Four separate arms meet at the centre of a racing quadcopter, lying on its floor plate. This piece presses them down from above.

Datum: craft centre, X right, Y forward, mm. The arms are 4 thick and 11.5 wide and leave at 38 degrees to the X axis. The floor plate beneath them ends at X ±20. Between them, at either side, there is nothing to clamp beyond X ±15.5 for Y within ±4.

M3 bolts come up from below at (±8.5, ±6.8) and (±15.25, ±15.25). The outer four run on upward and carry the circuit boards on rubber grommets 6.5 across. Once the boards are on, no spanner reaches the top of this piece, yet an arm must still come off from below. Standoffs at Y 37.7 and -27.7 limit its length.

In a fall one arm brings up to 147 N, acting 130 from the centre; in a flat fall all four may. 2,000 a year.

The bolts need threads that stay put with no spanner on top. Three millimetres of aluminium is too thin for a good M3 thread, which wants at least 4.5 mm, so the plate has eight 4.2 mm holes for steel press nuts. These have to clinch into the sheet, and for that I choose 6061-T6 over the harder 7075-T6. It is routed and anodised.

The plate is 42 mm square, so it holds each arm out to 27 mm from the centre and covers both of its bolts. The sides are notched in to X ±15.5 mm, where there is no arm beneath, and the front and rear edges are cut back to Y ±17 mm in the middle. There is an 11 mm hole at the centre.

The weak case is a flat fall that forces all four arm tips down together. A 2 mm plate would yield before the arms do. Each arm levers on the floor plate's edge, 25 mm out, and its root pushes up beside the centre hole, 21 mm further in, with 147 x 105 / 21 = 735 N. That push acts about 5.5 mm inside the arm bolts, so two arms bend the middle of the plate with 2 x 735 x 5.5 = 8,085 N mm. The section there is 34 - 11 = 23 mm wide. At 2 mm thick that would give 8,085 / (23 x 2² / 6) = 527 MPa, and 6061-T6 yields at about 276 MPa.

So 2 mm would be too weak by a factor of 1.9. The plate is 3 mm thick, which brings the stress down to 8,085 / (23 x 3² / 6) = 234 MPa, adds about 3.4 g and lifts the boards by 1 mm. I ask the craft's designer to make the inner four bolts 12 mm long, as the present 10 mm ones end only level with the top of their press nuts. The outer four stay at 28 mm, since 30 mm ones would strike the craft's top plate, but their tips would lie 0.2 mm below the top of the lock nuts over the boards. Those nuts must be run down until they squeeze each pair of grommets by 0.7 mm, which leaves one thread showing. The sum leaves out prying and the shock of the blow, so I still ask for a drop test.

CAD program (OpenSCAD, mm):

```openscad
// Clamp plate.

$fn = 96;
eps = 0.01;

CORNERS = [[1, -1], [1, 1], [-1, 1], [-1, -1]];  // rear right, front right, front left, rear left
CLAMP_T = 3;  // 2 would yield beside the centre hole in a flat fall
POST = 30.5 / 2;  // standard 30.5 mm square of M3 holes
PRESS_NUT_HOLE = 4.2;
ARM_BOLT = [8.5, 6.8];
STACK_POSTS = [for (c = CORNERS) c * POST];
ARM_BOLTS = [for (c = CORNERS) [c.x * ARM_BOLT.x, c.y * ARM_BOLT.y]];
CORNER_R = 2;
CLAMP_EDGE = [
    [6, 17], [10, 21], [21, 21, 3], [21, 9.5], [15.5, 4],
    [15.5, -4], [21, -9.5], [21, -21, 3], [10, -21], [6, -17]
];  // x, y and, where it differs from CORNER_R, the radius
CLAMP_WINDOW_D = 11;

// A right half, closed by its mirror image.
function both_sides(half) = concat(half, [
    for (i = [len(half) - 1 : -1 : 0])
        concat([-half[i].x], [for (k = [1 : len(half[i]) - 1]) half[i][k]])
]);

function xy(p) = [p.x, p.y];
function unit(v) = v / norm(v);

// The arc that rounds corner p between its neighbours a and b.
function corner_arc(a, p, b, r) =
    let (
        u = unit(a - p),
        v = unit(b - p),
        half = asin(norm(u - v) / 2),
        centre = p + unit(u + v) * r / sin(half),
        start = p + u * r / tan(half) - centre,
        from = atan2(start.y, start.x),
        turn = sign(cross(-u, v)) * (180 - 2 * half),
        steps = ceil(abs(turn) / 360 * $fn)
    )
    [for (i = [0 : steps])
        let (angle = from + turn * i / steps)
        centre + r * [cos(angle), sin(angle)]];

// A polygon with rounded corners.
module outline(corners, radius = CORNER_R) {
    n = len(corners);
    polygon([
        for (i = [0 : n - 1])
            let (p = corners[i])
            each corner_arc(
                xy(corners[(i + n - 1) % n]),
                xy(p),
                xy(corners[(i + 1) % n]),
                len(p) > 2 ? p[2] : radius
            )
    ]);
}

module hole(d) {
    translate([0, 0, -eps])
        cylinder(d = d, h = CLAMP_T + 2 * eps);
}

module plate() {
    difference() {
        linear_extrude(CLAMP_T)
            outline(both_sides(CLAMP_EDGE));
        hole(CLAMP_WINDOW_D);
        for (p = concat(STACK_POSTS, ARM_BOLTS))
            translate(p)
                hole(PRESS_NUT_HOLE);
    }
}

plate();
```
